This shaft takes a ring motor's torque to the gear that tilts a milling head: 350 Nm continuously, 600 Nm at the peak, both ways, in grease. One per machine, four a year.

Distances run from the motor's mounting face, positive toward the motor. The driven spur wheel has 80 teeth of module 5, lies from −75 to −25 mm, and its axis is 250 mm away. It is split at −55 mm to take up the backlash: the 30 mm next to the motor are fixed, and springs turn the other 20 mm against them with 1350 Nm, so that the two halves press on opposite flanks of the pinion. Two angular contact bearings, 60 × 110 × 22 mm, sit at −6 to 16 and 78 to 100 mm, with a spacer between their inner rings. The rotor's hub has a 50 mm bore from 105 to 158 mm, with a keyway for a 14 × 9 × 45 mm key centred at 130. A 5 mm spacer separates hub and bearing. An M45 × 1.5 nut, 15 mm wide, must clamp the whole stack.

At 250 mm between axes, an 80-tooth wheel of module 5 leaves 20 teeth for the pinion. They are cut into the shaft itself, which saves a joint. The teeth are 56 mm wide and cover the wheel by 3 mm on each side.

The peak torque alone puts 600 Nm / 0.05 m = 12 kN on the teeth, or 12.8 kN along their pressure line. This load acts 55 mm from the first bearing's middle and bends the 60 mm seat with 33 MPa.

The wheel's springs add 1350 Nm / 0.2 m = 6.75 kN. One way round, the fixed half carries both, 18.75 kN on 30 mm of tooth width. By Lewis's formula that bends the pinion's teeth with 18 750 N / (30 mm × 5 mm × 0.32) = 390 MPa, and the tempered core yields at 550. The other way round, the sprung half takes 6.75 kN of the 12, at 70 mm from the bearing's middle, and the fixed half the rest at 45 mm: the seat then sees 36 MPa.

From the pinion the seats step down: a 72 mm shoulder, 60 for the bearings, 50 for the hub, 45 for the thread. Everything slides on from one end. The hub's seat stops at 157 mm, 1 mm inside the hub, so the nut presses on the hub and not on the shaft. The hub seat is 0.05 mm oversize for a shrink fit, with the key as a second hold.

It is turned from tempered 42CrMo4 bar. The teeth are hobbed and hardened, and the seats ground last.

The part in CadQuery (millimetres):

```python
"""Tilt pinion shaft."""

import math
import cadquery as cq

TIGHT = 0.02
PRESSED = 0.05
EDGE = 1  # chamfer on every outside corner

BACKLASH = 0.3
ROOT_ROUND = 0.34
MODULE = 5
TILT_PINION = 20
PINION_SHAFT = [(72, -6), (60 + TIGHT, 99), (50 + PRESSED, 157), (45, 176)]  # the rotor's hub is shrunk on: 1500 Nm by friction, against 600 at the peak
PINION_FACE, PINION_THREAD = (-78, -22), (45, 1.5, 161, 176)
PINION_RELIEF = (42.7, (157, 161))
KEY = (45, 14, 9)
KEY_Z = 130
KEY_FLOOR = 19.5


def polar(r, angle):
    return r * math.cos(math.radians(angle)), r * math.sin(math.radians(angle))


def cylinder(d, start, end):
    return cq.Workplane("XY", origin=(0, 0, start)).circle(d / 2).extrude(end - start)


def gear(module, teeth, start, end):
    """An involute spur gear of 20 degrees, with a tooth on the x axis."""
    pitch, corner = module * teeth / 2, (ROOT_ROUND + 2.5 / teeth) * module
    base, tip, root = pitch * math.cos(math.radians(20)), pitch + module, pitch - 1.25 * module
    foot, blend = max(base, root + corner), math.degrees(corner / root)

    def involute(r):
        return math.tan(math.acos(min(base / r, 1))) - math.acos(min(base / r, 1))

    def half(r):
        return math.degrees((math.pi * module - BACKLASH) / (4 * pitch) + involute(pitch) - involute(r))

    radii = [foot + (tip - foot) * (k / 4) ** 1.5 for k in range(5)]
    low = half(foot)
    wheel = cq.Workplane("XY", origin=(0, 0, start)).moveTo(*polar(root, -low - blend))
    for k in range(teeth):
        middle = 360 * k / teeth
        rising = [polar(r, middle - half(r)) for r in radii]
        falling = [polar(r, middle + half(r)) for r in reversed(radii)]

        wheel = wheel.threePointArc(
            polar(root + 0.3 * corner, middle - low - 0.3 * blend), polar(root + corner, middle - low)
        )
        if root + corner < base:
            wheel = wheel.lineTo(*rising[0])
        wheel = (
            wheel.spline(rising[1:], includeCurrent=True)
            .threePointArc(polar(tip, middle), falling[0])
            .spline(falling[1:], includeCurrent=True)
        )
        if root + corner < base:
            wheel = wheel.lineTo(*polar(root + corner, middle + low))
        wheel = wheel.threePointArc(
            polar(root + 0.3 * corner, middle + low + 0.3 * blend), polar(root, middle + low + blend)
        ).threePointArc(
            polar(root, middle + 180 / teeth), polar(root, middle + 360 / teeth - low - blend)
        )
    return wheel.close().extrude(end - start)


# the turned blank
shaft = cylinder(MODULE * (TILT_PINION + 2), *PINION_FACE).edges("%CIRCLE").chamfer(EDGE)
start = PINION_FACE[1]
for d, end in PINION_SHAFT:
    shaft = shaft.union(cylinder(d, start, end).faces(">Z").edges().chamfer(EDGE))
    start = end

# the thread's relief
shaft = shaft.cut(
    cylinder(PINION_THREAD[0] + 1, *PINION_RELIEF[1]).cut(cylinder(PINION_RELIEF[0], *PINION_RELIEF[1]))
)

# the gaps between the teeth
shaft = shaft.cut(
    cylinder(2 * MODULE * TILT_PINION, *PINION_FACE).cut(gear(MODULE, TILT_PINION, *PINION_FACE))
)

# the key's seat
KEY_SEAT = cq.Plane(origin=(KEY_FLOOR, 0, KEY_Z), xDir=(0, 0, 1), normal=(1, 0, 0))
shaft = shaft.cut(cq.Workplane(KEY_SEAT).slot2D(*KEY[:2]).extrude(KEY[2]))

result = shaft
```
